A shaft is needed for a small thruster motor that runs full of water, fresh or salt, at 4500 rpm in both directions.

- Datum: the rear end of the rotor disc's boss, z = 0.
- The disc is pressed on from z 0 to 7.9; its bore is 3.97 mm. Magnets and propeller are both fixed to this disc, so drive torque does not pass through the shaft.
- Two polymer bushes, bore 4.06 mm, from z 8 to 14 and from 26 to 32.
- A set-screw collar, bore 4.02 mm, from z 32.1 to 37.1. In reverse it takes up to 18 N of thrust through the shaft.
- A closed cone leaves free space on the axis up to z 50.
- No seal and no grease: water is the only lubricant.
- 6,000 a year.

With the torque going straight from magnets to propeller, this shaft only has to guide the rotor and pull it back in reverse. On a 4 mm section, 18 N is about 1.4 MPa, so strength decides nothing. Corrosion and running surface do.

I take 316 stainless, turned to length, knurled where the disc sits, ground where it runs and passivated. A rusting or rough shaft would quickly cut the polymer bushes.

The diameter is a plain 4.00 mm throughout. That gives 0.06 mm of running clearance in the bushes, a slip fit in the collar, and 0.03 mm of interference in the disc. With no steps, the running length can be ground in one pass.

It is 38 mm long: flush with the boss at the rear, and 0.9 mm past the collar in front, so the collar grips over its full width. Both ends have 0.3 mm chamfers, which start the press fit and keep the edge from scraping the bushes during assembly.

CAD program (build123d, mm):

```python
"""Rotor shaft. The rear end of the disc's boss, z = 0 in the brief, lies at z = -18 here; z rises toward the collar in both."""

import math
from build123d import *

SHAFT_D = 4
SHAFT_ENDS = (-18, 20)
UP, DOWN = (0, 0, 1), (0, 0, -1)


def sin(degrees):
    return math.sin(math.radians(degrees))


def rod(d, z0, z1, at=(0, 0), draft=0):
    """A round bar from z0, where it has the diameter d, to z1; draft in degrees makes it grow on the way."""
    plane, length = Plane((*at, z0), z_dir=UP if z1 > z0 else DOWN), abs(z1 - z0)
    return Solid.make_cone(d / 2, d / 2 + length * sin(draft), length, plane) if draft else Solid.make_cylinder(d / 2, length, plane)


with BuildPart() as part:
    add(rod(SHAFT_D, *SHAFT_ENDS))
    chamfer(part.edges().filter_by(GeomType.CIRCLE), 0.3)

result = part.part
```
